In the base joint of a robot arm the wires and two air hoses rise through a hollow drive shaft. The shaft's bore is 36 mm and spins at up to 4,750 rpm, so the harness must never touch it. Design the liner.

It mounts in the turning link above, which moves only ±170°. That link has a floor 9 mm thick with a 54 mm through bore, and the floor's top face is our datum. The end of the spinning shaft, 44 mm across, comes up to 8 mm below the datum. The lowest spinning piece, a pulley, ends 85.5 mm below it. The harness is a loose, greased bundle about 10 mm thick that twists as the joint turns and bends away over the upper end. It comes in from the side, about 98 mm below the datum, and turns up into the lower end. There's no load beyond the rubbing of the wires. The place is dry and closed. 300 a year, please.

The liner must cover everything that spins, so it reaches 86 mm below the floor's top face, just past the pulley at 85.5 mm. Its tube is 34 mm outside, which leaves 1 mm all round in the 36 mm bore, and 31.4 mm inside. The 1.3 mm wall is enough for a part that only guides wires.

A 53.7 mm collar sits in the 54 mm bore, with 0.3 mm on the diameter for glue and the scatter of the process. It goes 6 mm deep, so it stays 2 mm above the end of the spinning shaft. A lip on top sets the depth. The upper mouth flares like a bell, because the harness bends over it. At the lower end the harness turns in from the side and the liner swings ±170° against it, so the inner edge there is rounded to 1 mm. A slight flare of 0.6 mm a side would still end in a sharp corner that rubs on the wires. The round takes 1 mm of the 1.3 mm wall and leaves a flat rim of 0.3 mm.

PA12 is smooth against wires. Sintering it upright from powder needs no mould for 300 a year, and tumbling takes off the roughness.

CAD program (CadQuery, mm):

```python
"""J1 guide sleeve."""

import cadquery as cq

LEAD_IN = 0.5
SIZE_32_OUT = 25
SIZE_32_BORE = 36
MOTOR_600_OUT = 35
DECK = 58
J1_SEAT = 75
NECK_FLOOR = J1_SEAT + SIZE_32_OUT + 9
NECK_BORE = 54

seat = NECK_BORE
floor = 9
length = NECK_FLOOR - DECK + MOTOR_600_OUT

outer = SIZE_32_BORE / 2 - 1
inner, collar = outer - 1.3, seat / 2 - 0.15
sleeve = (
    cq.Workplane("XZ")
    .polyline([(inner, -length), (outer, -length), (outer, 3 - floor), (collar - LEAD_IN, 3 - floor), (collar, 3.5 - floor),
               (collar, 0), (collar + 2, 0), (collar + 2, 2), (inner + 3, 2), (inner + 0.8, 0.8), (inner, -2)])
    .close()
    .revolve(360, (0, 0, 0), (0, 1, 0))
    .faces("<Z")
    .edges(cq.selectors.RadiusNthSelector(0))
    .fillet(1)  # the harness turns in over this edge
)

result = sleeve
```
